Fingers must stay out of the hard stops of a motor-driven elbow joint. Please design the cover; it stays still while the joint turns.

Heights are from the top of a fixed aluminium plate, radii from the elbow axis, and angles from one fixed line, clockwise seen from above. A round hub, 38 mm across, turns on the axis and stands taller than anything else here but the forearm. The forearm runs straight out from it, just as tall and 19 mm wide; its middle swings from 355° past 0° to 90°. The hub's lug reaches out to radius 30.8, is 11.4 mm wide and tops out at 7.6 mm. Round seats in its flanks take the pins and screws that stop it, and a rubber buffer stands 1.1 mm proud of the flank toward 170.5°. The lug's middle swings from 185° to 280°. Two 4 mm pins, 7 mm high, stand at radius 27, at 170.5° and 294.5°.

The therapist may also screw 4 mm shoulder screws, with shoulders 10 mm long, into the plate at radius 27, at 185.5, 200.5, 215.5, 234.5, 249.5, 264.5 or 279.5°, with the cover in place. Unused ones wait at radius 36, at 232° and 243°. Threaded M3 holes for the cover are at radius 36, at 210° and 254°. Dry indoor use, 20 a year.

A gap that opens and closes is what traps a finger, so the cover follows the round hub at a constant 0.5 mm and encloses the lug's whole sweep. Such gaps are left between the cover's ends and the forearm's straight sides: beside the hub they close to 8 mm at the 294.5° end and 15 mm at the 170.5° end, where a finger needs 25 mm. The pins keep the ends from drawing back, so I've asked the forearm's designer for a folding gaiter in each gap, as high as the cover and closed above, below and on the outside. Twelve folds, 4 mm deep, in 0.2 mm coated cloth can open to 96 mm, where the longer gaiter's outer edge needs 80, and they close to 24 layers, 4.8 mm. Acrylic tape holds each gaiter to the forearm's side, no further than 25 mm along it from the axis, which leaves the forearm's clamp screws free. At the cover it holds to a 5 mm band round the end of the roof and outer wall, 1 mm clear of the shoulder screws' 6 mm heads. Nobody may wear the joint until both gaiters are on.

It is a shell with 1.6 mm walls, 9.6 mm high, which leaves 8 mm under the roof for a lug that stands 7.6. The outer wall lies at radius 33, 0.6 mm clear of the lug inside. At both ends the wall bulges round the pins, so the cover needn't reach further along the plate.

Seven 4.4 mm holes in the roof let the shoulder screws in without taking the cover off. They leave 0.2 mm all round, so the roof doesn't bear on a tight screw; it only catches one that leans, since the thread holds it only at the plate. The 10 mm shoulder keeps the head just above the roof.

Two solid ears take the M3 screws. The piece is printed in PETG, roof down, so the cavity is open upward and needs no support.

CAD program (CadQuery, mm):

```python
"""Stop guard. It shuts the lug in against the plate; its roof lets the limit screws (the therapist's shoulder screws) through.

The plate's top is z = 0 and the guard stands toward -z, so its roof is lowest, as printed. Angles run clockwise seen from the roof's side.
PLATE_TOP and GUARD_TOP are heights from the hub's underside, 0.6 above the plate.
Roof and outer wall stay plain for 5 mm at both ends, where the gaiters are taped on.
"""

import math

import cadquery as cq

FLEXION_MAX = 95  # degrees that the lug swings from pin to pin
EXTENSION_LIMITS, FLEXION_LIMITS = (15, 30, 45), (35, 50, 65, 80)  # degrees from the start of the lug's swing at which limit screws can stop it
EDGE = 0.6  # broken edges and lead-ins
PUSH_PLAY = 0.2
M3_CLOSE = 3.2
LUG_FROM = 185
STOP_R = 27
STOP_D = 4
STOP_GAP = 14.5  # between the lug's middle and a pin or limit screw that lies in its seat
PLATE_TOP = -0.6
PLATE_R = 33
RIM_HOLES_R = 36
GUARD_SCREWS = (210, 254)  # angles at that radius
GUARD_TOP, GUARD_WALL, GUARD_PLAY, GUARD_END = 9, 1.6, 0.5, 8.8  # GUARD_END: beyond the lug's middle at both ends of its way
HUB_D = 38
STOP_PINS = [(STOP_R, LUG_FROM - STOP_GAP), (STOP_R, LUG_FROM + FLEXION_MAX + STOP_GAP)]
LIMIT_HOLES = [(STOP_R, LUG_FROM + limit + side * STOP_GAP) for side, limits in ((-1, EXTENSION_LIMITS), (1, FLEXION_LIMITS)) for limit in limits]
GUARD_HOLES = [(RIM_HOLES_R, angle) for angle in GUARD_SCREWS]


def polar(radius, angle):
    return radius * math.cos(math.radians(angle)), radius * math.sin(math.radians(angle))


def on_plate(holes):
    """Places in the stop plate's frame, from radii and angles; their x points outward."""
    return [cq.Location((0, 0, 0), (0, 0, 1), angle) * cq.Location((radius, 0, 0)) for radius, angle in holes]


def lug_way(radius, beyond):
    """The sector that the lug's middle sweeps, carried on at both ends by a strip of that width."""
    lug_to = LUG_FROM + FLEXION_MAX
    overhang = math.degrees(math.asin(beyond / radius))
    return (
        cq.Workplane("XY")
        .moveTo(*polar(beyond, LUG_FROM - 90))
        .lineTo(*polar(radius, LUG_FROM - overhang))
        .threePointArc(polar(radius, (LUG_FROM + lug_to) / 2), polar(radius, lug_to + overhang))
        .lineTo(*polar(beyond, lug_to + 90))
        .close()
    )


height, pin_r, ear_r = GUARD_TOP - PLATE_TOP, STOP_D / 2 + PUSH_PLAY, M3_CLOSE / 2 + 2

room = (
    lug_way(PLATE_R - GUARD_WALL, GUARD_END - GUARD_WALL)
    .extrude(GUARD_WALL - height)
    .pushPoints(on_plate(STOP_PINS))
    .circle(pin_r)
    .extrude(GUARD_WALL - height)
)

guard = (
    lug_way(PLATE_R, GUARD_END)
    .extrude(-height)
    .pushPoints(on_plate(STOP_PINS))  # the end walls go round the pins
    .circle(pin_r + GUARD_WALL)
    .extrude(-height)
    .pushPoints(on_plate([(PLATE_R, angle) for angle in GUARD_SCREWS]))
    .slot2D(2 * (RIM_HOLES_R - PLATE_R + ear_r), 2 * ear_r)
    .extrude(-height)
    .moveTo(0, 0)
    .circle(HUB_D / 2 + GUARD_PLAY)
    .cutBlind(-height)
)

# the ears' round ends, beyond RIM_HOLES_R, already run smoothly into their sides
guard = (
    guard.edges("|Z")
    .filter(lambda e: math.hypot(e.Center().x, e.Center().y) < RIM_HOLES_R)
    .fillet(GUARD_WALL / 2)
)
guard = guard.faces("<Z").edges().chamfer(EDGE)

guard = (
    guard.cut(room)
    .pushPoints(on_plate(LIMIT_HOLES))
    .circle(pin_r)
    .cutBlind(-height)
    .pushPoints(on_plate(GUARD_HOLES))
    .circle(M3_CLOSE / 2)
    .cutBlind(-height)
)

result = guard
```
